Upper shell of a palm-sized floor robot for children. Datum: x forward, y = 0 on the centreline, z up from the seam.
- Base outline at the seam: radius 39.3 about x = 6.5; wheel pods 35.8 wide about x = 1.2, out to y = ±44; nose 33.8 wide, out to x = 49.3. A lip 1.4 high stands 1.1 inside it.
- 2 mm tapping screws from below at (22.9, ±26.6) and (−16.4, ±19.6). The base's towers have seats at z = 27, in cups 4.5 wide and 1 deep; the screws reach 6 mm past them.
- Gives way to two side grilles (25.4 wide, up to z = 26.7), a nose window (30 wide, up to 26.9) and a rear socket wall (30.3 wide, up to 14).
- Keeps the window's upright board down in the base's slots. The board is 28 wide and 1.2 thick, its rear at x = 38.3 and its top edge at z = 21.5. The rear of the window's flange is at x = 41.3.
- Guides a 16 mm button with a 4 mm stem at x = 13.3. Its skirt ends at z = 56.3 and must stop after 1.3 mm. A screw in the stem's end, its 6.5 mm head at z = 47.3, keeps the cap in by catching under the guide. The switch board's top is at z = 40.7, with screws at y = ±7.
- A hand leans on the crown with 100 N.
- 30,000 a year; the mould should open straight.

The shell has to carry a hand, guide a button and still leave a simple mould. ABS suits a tough coloured toy shell, and at 30,000 a year it is injection moulded.

The walls are 2 mm and lean in as they rise. The rim stops 0.2 mm above the seam, so the load goes through four bosses that stand on the base's towers. Each has a 1.6 mm pilot, 8.5 mm deep, for the 6 mm of screw. A skirt 0.95 mm thick hangs outside the base's lip with 0.15 mm play.

The button sits in a well open to the top. Its floor, 1.6 mm thick at z = 55, is the cap's stop. A guide 11.5 mm long with a 4.2 mm bore keeps the stem straight, and a key stops it turning. Two bosses beneath hold the switch board.

The grille, window and socket openings all run out at the rim. Their neighbours can stand in the base while the dome comes down over them, and the steel shuts off there without slides.

CAD program (CadQuery, mm):

```python
"""Dome."""

import math
import cadquery as cq

WALL, RIB, DRAFT, GAP = 2, 1.3, 0.7, 0.15
BOSS_D = 4.5
PILOT_D = 1.6
SCREW_HEAD_H = 1.6
DOME_X = 6.5
DOME_PROFILE = [(39.3, 0), (38.4, 20), (35.5, 35), (27.1, 50), (15.5, 59.2), (0, 62.5)]  # radius, height
DOME_LEAN = 1.5
CREST = 0.8  # the visor's front edge runs out along the mould's pull and does not overhang
CREST_PLAN = [(41.8, 0), (40.3, 9.5), (35.5, 17.6), (31, 19.7), (25, 17.6), (16, 14.8), (5, 12.8), (-9, 12.3), (-21, 10.5), (-26, 0)]
POD_X, POD_Y, POD_HALF, POD_TOP, POD_RISE = 1.2, 44, 17.9, 31.8, 17.2
POD_FLARE, POD_ROUND, POD_BLEND = 13, 2.6, 6
NOSE_PROFILE = [(49.3, 0), (47.7, 14), (44.8, 32)]  # x, height
NOSE_X, NOSE_SWEEP, NOSE_HALF, NOSE_TOP, NOSE_RISE = 48, 100, 16.9, 28.1, 12
NOSE_FLARE, NOSE_ROUND, NOSE_BLEND = 30, 2.4, 2.8
REVEAL, SKIRT, LIP_H = 0.2, 0.95, 1.4
TOWERS = [(x, side * y) for x, y in ((22.9, 26.6), (-16.4, 19.6)) for side in (1, -1)]
TOWER_JOINT = 27
GRILLE_HALF, GRILLE_TOP, GRILLE_BOTTOM, GRILLE_CORNER = 12.7, 26.7, -10, 7.5
WINDOW_HALF, WINDOW_TOP, WINDOW_RISE, WINDOW_BOTTOM, WINDOW_CORNER = 15, 26.9, 10.5, -3.1, 2.5
WINDOW_BACK = 41.3
BUTTON_X = 13.3
BUTTON_D = 16
BUTTON_TOP = 63.6
LEDGE_Z = 55
LEDGE_T = 1.6
BUTTON_PLAY = 0.25
GUIDE_FOOT = 47.5
GUIDE_TOP = 59
GUIDE_BORE = 4.2
BUTTON_KEY = 1.2
BUTTON_FLOAT = 0.2
TACT_TOP = 5
BUTTON_BOSS_Y = 7
BUTTON_BOARD_Z = GUIDE_FOOT - BUTTON_FLOAT - SCREW_HEAD_H - TACT_TOP
PORT_HALF = 15.3
PORT_TOP = 14.2
SMALL_T = 1.2
FACE_X = 38.3
FACE_SIZE = (28, 18)
FACE_Z = 12.5


def tan(degrees):
    return math.tan(math.radians(degrees))


def peg(x, y, d, root, tip):
    """A round boss or core pin, d across at its tip and drafted toward its root."""
    way = 1 if tip > root else -1
    return cq.Solid.makeCone(d / 2 + abs(tip - root) * tan(DRAFT), d / 2, abs(tip - root), cq.Vector(x, y, root), cq.Vector(0, 0, way))


def blade(x0, x1, y0, y1, root, tip):
    """A rib or a blade of steel, of this size at its tip and drafted toward its root."""
    grow = 2 * abs(tip - root) * tan(DRAFT)
    length, width = abs(x1 - x0), abs(y1 - y0)
    return (
        cq.Workplane("XY", origin=((x0 + x1) / 2, (y0 + y1) / 2, root))
        .rect(length + grow, width + grow)
        .workplane(offset=tip - root)
        .rect(length, width)
        .loft(ruled=True)
    )


def pilot(x, y, mouth, end):
    """The hole for a tapping screw, with its lead-in."""
    start, way = cq.Vector(x, y, mouth), cq.Vector(0, 0, 1 if end > mouth else -1)
    lead_in = cq.Solid.makeCone(PILOT_D / 2 + 0.4, PILOT_D / 2 - 0.1, 0.5, start, way)
    narrow = PILOT_D / 2 - abs(end - mouth) * tan(0.55) / 2
    return cq.Workplane(obj=cq.Solid.makeCone(PILOT_D - narrow, narrow, abs(end - mouth), start, way)).union(lead_in)


def bend(start, corner, end):
    """A quarter of an ellipse, skewed to touch both legs of a corner at their ends."""
    (x0, y0), (x1, y1), (x2, y2) = start, corner, end
    skew = cq.Matrix([
        [x1 - x2, x1 - x0, 0, x0 + x2 - x1],
        [y1 - y2, y1 - y0, 0, y0 + y2 - y1],
        [0, 0, 1, 0],
    ])
    return cq.Edge.makeCircle(1, angle1=0, angle2=90).transformGeometry(skew)


def symmetric_face(edges):
    """The face inside the edges of a right half and their mirror image."""
    wire = cq.Wire.assembleEdges(edges + [e.mirror("YZ") for e in edges])
    return cq.Face.makeFromWires(wire).clean()


def arch(half, top, rise, bottom, lean=2):
    """An arch, `half` wide to each side at the seam, whose legs lean in as they rise."""
    slope, spring = tan(lean), top - rise
    foot, knee = (half - slope * bottom, bottom), (half - slope * spring, spring)
    return symmetric_face([
        bend(knee, (half - slope * top, top), (0, top)),
        *cq.Wire.makePolygon([cq.Vector(*p) for p in ((0, bottom), foot, knee)]).Edges(),
    ])


def panel(half, top, rise, bottom, corner, grow=0):
    """An arched panel with round lower corners. It is widest at the seam, so both shells draw off it."""
    half, top, rise, bottom, corner = half + grow, top + grow, rise + grow, bottom - grow, corner + grow
    slope = tan(1)
    knee, ankle = (half - slope * (top - rise), top - rise), (half + slope * (bottom + corner), bottom + corner)
    return symmetric_face([
        bend(knee, (half - slope * top, top), (0, top)),
        *cq.Wire.makePolygon([cq.Vector(*p) for p in (knee, (half, 0), ankle)]).Edges(),
        bend(ankle, (half + slope * bottom, bottom), (half - corner, bottom)),
        cq.Edge.makeLine(cq.Vector(half - corner, bottom), cq.Vector(0, bottom)),
    ])


def placed(face, plane, origin):
    return face.moved(cq.Location(cq.Plane.named(plane, origin)))


def below(z):
    """A block to cut away all that lies below z."""
    return cq.Workplane("XY", origin=(0, 0, z)).rect(200, 200).extrude(-20)


def dome_body(inset=0, foot=0):
    """The egg that the helmet grows from."""
    ways = [(-tan(DOME_LEAN), 1), (-1, 0)]
    line = cq.Edge.makeSpline([cq.Vector(*p) for p in DOME_PROFILE], tangents=[cq.Vector(*w) for w in ways])
    marks = []
    for k in range(9):
        p, t = line.positionAt(k / 8), line.tangentAt(k / 8)
        marks.append((p.x - t.y * inset, p.y + t.x * inset))
    marks[0] = (marks[0][0] + tan(DOME_LEAN) * (marks[0][1] + foot), -foot)
    return (
        cq.Workplane("XZ", origin=(DOME_X, 0, 0))
        .spline(marks, tangents=ways)
        .lineTo(0, -foot)
        .close()
        .revolve(360, (0, 0, 0), (0, 1, 0))
    )


def nose_drum(inset):
    """All that lies behind the nose's face, which is convex both ways and leans back."""
    axis_x = NOSE_PROFILE[0][0] - NOSE_SWEEP
    arc = cq.Edge.makeThreePointArc(*[cq.Vector(x - inset - axis_x, z) for x, z in NOSE_PROFILE])
    centre, radius = arc.arcCenter(), arc.radius()
    marks = [(centre.x + math.sqrt(radius**2 - (z - centre.y) ** 2), z) for z in (-8, 14, 42)]
    return (
        cq.Workplane("XZ", origin=(axis_x, 0, 0))
        .moveTo(*marks[0])
        .threePointArc(marks[1], marks[2])
        .lineTo(NOSE_SWEEP / 2, 42)
        .lineTo(NOSE_SWEEP / 2, -8)
        .close()
        .revolve(50, (0, 0, 0), (0, 1, 0))
        .rotate((axis_x, 0, 0), (axis_x, 0, 1), -25)
    )


def nose_arch(x, inset, bottom):
    """The nose's section at x."""
    more = (NOSE_X - x) * tan(NOSE_FLARE) - inset / math.cos(math.radians(NOSE_FLARE))
    return arch(NOSE_HALF + more, NOSE_TOP + more, NOSE_RISE + more, bottom)


def helmet(inset=0):
    """The dome with its two pods and its nose blended in; with an inset, the room inside it."""
    foot = 4

    sections = []
    for y in (POD_Y + 1, POD_Y - 24):
        more = (POD_Y - y) * tan(POD_FLARE) - inset
        section = arch(POD_HALF + more, POD_TOP + more, POD_RISE + more, -foot - 1)
        sections.append(placed(section, "XZ", (POD_X, y, 0)).outerWire())
    pod_face = cq.Plane(origin=(0, POD_Y - inset, 0), xDir=(1, 0, 0), normal=(0, 1, tan(1)))
    pod = (
        cq.Workplane(obj=cq.Solid.makeLoft(sections, True))
        .cut(cq.Workplane(pod_face).rect(200, 200).extrude(20))
        .faces(">Y")
        .edges()
        .filter(lambda e: e.Center().z > -foot)
        .fillet(max(POD_ROUND - inset, 1))
    )

    sections = [placed(nose_arch(x, inset, -foot - 1), "YZ", (x, 0, 0)).outerWire() for x in (NOSE_X + 5, NOSE_X - 15)]
    nose = (
        cq.Workplane(obj=cq.Solid.makeLoft(sections, True))
        .intersect(nose_drum(inset), clean=True)
        .faces(">X")
        .edges()
        .filter(lambda e: e.Center().z > -foot)
        .fillet(max(NOSE_ROUND - inset, 1))
    )

    egg = dome_body(inset, foot)
    lobes = [(pod, POD_BLEND), (pod.mirror("XZ"), POD_BLEND), (nose, NOSE_BLEND)]
    whole = egg
    for lobe, _ in lobes:
        whole = whole.union(lobe)
    whole = whole.cut(below(0.5 - foot))
    for lobe, radius in lobes:
        shells = [egg.val().Shells()[0], lobe.val().Shells()[0]]
        creases = []
        for e in whole.edges().vals():
            if e.Length() > 0.01:
                p = e.positionAt(0.5)
                if p.z > 1 - foot and all(s.distance(cq.Vertex.makeVertex(p.x, p.y, p.z)) < 1e-3 for s in shells):
                    creases.append(e)
        whole = whole.newObject(creases).fillet(radius + inset)
    return whole


def crest():
    """The raised band that runs over the crown and widens into a visor."""
    ring = CREST_PLAN[::-1] + [(x, -y) for x, y in CREST_PLAN[1:-1]]
    sections = [
        cq.Workplane("XY", origin=(0, 0, z))
        .spline([(DOME_X + (x - DOME_X) * size, y * size) for x, y in ring], periodic=True, makeWire=True)
        .val()
        for z, size in ((26, 1.01), (68, 0.965))
    ]
    return (
        cq.Workplane(obj=cq.Solid.makeLoft(sections, True))
        .intersect(dome_body(-CREST), clean=True)
        .edges()
        .filter(lambda e: e.Length() > 60 and e.positionAt(0.5).z > 30)
        .fillet(0.6)
    )


def plan(inset, height):
    """A plate of the shell's outline at the seam, drawn in by the inset."""
    radius, flare, slope = DOME_PROFILE[0][0] - inset, tan(POD_FLARE), tan(NOSE_FLARE)
    y = POD_Y - inset
    half = POD_HALF - inset + flare * (POD_Y - y)
    x0, x1, depth = POD_X - half, POD_X + half, 28
    pod = [(x1 + depth * flare, y - depth), (x1, y), (x0, y), (x0 - depth * flare, y - depth)]
    sweep, axis_x = NOSE_SWEEP - inset, NOSE_PROFILE[0][0] - NOSE_SWEEP
    nose_half = NOSE_HALF - inset / math.cos(math.radians(NOSE_FLARE))
    flanks = [(x, nose_half + (NOSE_X - x) * slope) for x in (NOSE_X + 5, NOSE_X - 18)]

    disc = cq.Workplane("XY", origin=(axis_x, 0, 0)).circle(sweep).extrude(height).rotate((axis_x, 0, 0), (axis_x, 0, 1), 180)
    nose = cq.Workplane("XY").polyline(flanks + [(x, -w) for x, w in flanks[::-1]]).close().extrude(height).intersect(disc)
    pods = cq.Workplane("XY").polyline(pod + [(x, -w) for x, w in pod[::-1]]).close().extrude(height)
    outline = cq.Workplane("XY", origin=(DOME_X, 0, 0)).circle(radius).extrude(height).union(pods).union(nose)

    # on the bowl, at the nose
    rounds = {(True, False): POD_BLEND + inset, (True, True): NOSE_BLEND + inset, (False, False): max(POD_ROUND - inset, 1), (False, True): max(NOSE_ROUND - inset, 1)}
    for corner in [e.Center() for e in outline.edges("|Z").vals()]:
        kind = (abs(math.hypot(corner.x - DOME_X, corner.y) - radius) < 1e-3, corner.x > 30)
        outline = outline.edges(cq.selectors.NearestToPointSelector(corner.toTuple())).fillet(rounds[kind])
    return outline


def dome_skin():
    return helmet().union(crest()).cut(below(REVEAL))


def openings():
    """The ways through the shell for both grilles and the window."""
    grille = panel(GRILLE_HALF, GRILLE_TOP, GRILLE_HALF, GRILLE_BOTTOM, GRILLE_CORNER, GAP)
    window = panel(WINDOW_HALF, WINDOW_TOP, WINDOW_RISE, WINDOW_BOTTOM, WINDOW_CORNER, GAP)
    side = cq.Solid.extrudeLinear(placed(grille, "XZ", (POD_X, 4 - POD_Y, 0)), cq.Vector(0, -6, 0))
    front = cq.Solid.extrudeLinear(placed(window, "YZ", (WINDOW_BACK, 0, 0)), cq.Vector(12, 0, 0))
    return [side, side.mirror("XZ"), front]


def port_notch():
    """The notch in the dome's rear that the base's port wall fills."""
    half, top = PORT_HALF, PORT_TOP
    corners = [(-half, -1), (half, -1), (half - 0.7, top), (0.7 - half, top)]
    return cq.Workplane("YZ", origin=(-40, 0, 0)).polyline(corners).close().extrude(16)


def dome_room():
    """The room inside the dome, less all that hangs from its ceiling."""
    high = BUTTON_TOP + 2
    room = helmet(WALL)
    # bosses for the shell screws
    for x, y in TOWERS:
        room = room.cut(peg(x, y, BOSS_D - 0.2, high, TOWER_JOINT))
    for x, y in TOWERS:
        outward = math.degrees(math.atan2(y, x - DOME_X))
        rib = blade(1.5, 10, -0.5, 0.5, 50, TOWER_JOINT + 1.5)
        room = room.cut(rib.rotate((0, 0, 0), (0, 0, 1), outward).translate((x, y, 0)))
    for x, y in TOWERS:
        room = room.union(pilot(x, y, TOWER_JOINT, TOWER_JOINT + 8.5))
    # the button's well, with the stem's guide and the board's bosses under its floor
    bosses = [(BUTTON_X, s * BUTTON_BOSS_Y) for s in (1, -1)]
    room = room.cut(peg(BUTTON_X, 0, BUTTON_D + 2 * (BUTTON_PLAY + RIB), high, LEDGE_Z - LEDGE_T))
    room = room.cut(peg(BUTTON_X, 0, GUIDE_BORE + 2.4, LEDGE_Z, GUIDE_FOOT))
    for x, y in bosses:
        room = room.cut(peg(x, y, BOSS_D - 0.2, LEDGE_Z, BUTTON_BOARD_Z))
    for x, y in bosses:
        room = room.union(pilot(x, y, BUTTON_BOARD_Z, BUTTON_BOARD_Z + 10))
    # ramped ribs that come down behind the window's flange and keep the window board down
    tip = FACE_Z + FACE_SIZE[1] / 2 + 0.5
    ramp = (
        cq.Workplane("XY")
        .rect(60, 60)
        .extrude(-20)
        .rotate((0, 0, 0), (0, 1, 0), -67)
        .translate((FACE_X + SMALL_T + 0.2, 0, tip))
    )
    rib = blade(FACE_X - 1, WINDOW_BACK - 0.2, 3.5, 4.5, 42, tip).cut(ramp)
    return room.cut(rib).cut(rib.mirror("XZ"))


def dome_rebate():
    """The step inside the rim that takes the base's lip."""
    return plan(SKIRT, 1 + LIP_H + 0.3).translate((0, 0, -1))


def button_well():
    """The room for the cap, open to the top: its floor is the cap's stop. The guide and a key stand in it."""
    return (
        cq.Workplane(obj=peg(BUTTON_X, 0, BUTTON_D + 2 * BUTTON_PLAY - 0.15, BUTTON_TOP + 2, LEDGE_Z))
        .cut(peg(BUTTON_X, 0, GUIDE_BORE + 2.7, LEDGE_Z - 1, GUIDE_TOP))
        .cut(blade(BUTTON_X - BUTTON_D / 2 + 2.2, BUTTON_X, -BUTTON_KEY / 2, BUTTON_KEY / 2, LEDGE_Z - 1, GUIDE_TOP))
        .union(peg(BUTTON_X, 0, GUIDE_BORE, GUIDE_TOP + 1, GUIDE_FOOT))
        .union(cq.Solid.makeCone(GUIDE_BORE / 2, GUIDE_BORE / 2 + 0.45, 0.45, cq.Vector(BUTTON_X, 0, GUIDE_TOP - 0.45), cq.Vector(0, 0, 1)))
    )


def make_dome():
    dome = dome_skin().cut(dome_room()).cut(dome_rebate())
    for tool in [*openings(), port_notch(), button_well()]:
        dome = dome.cut(tool)
    return dome


result = make_dome()
```
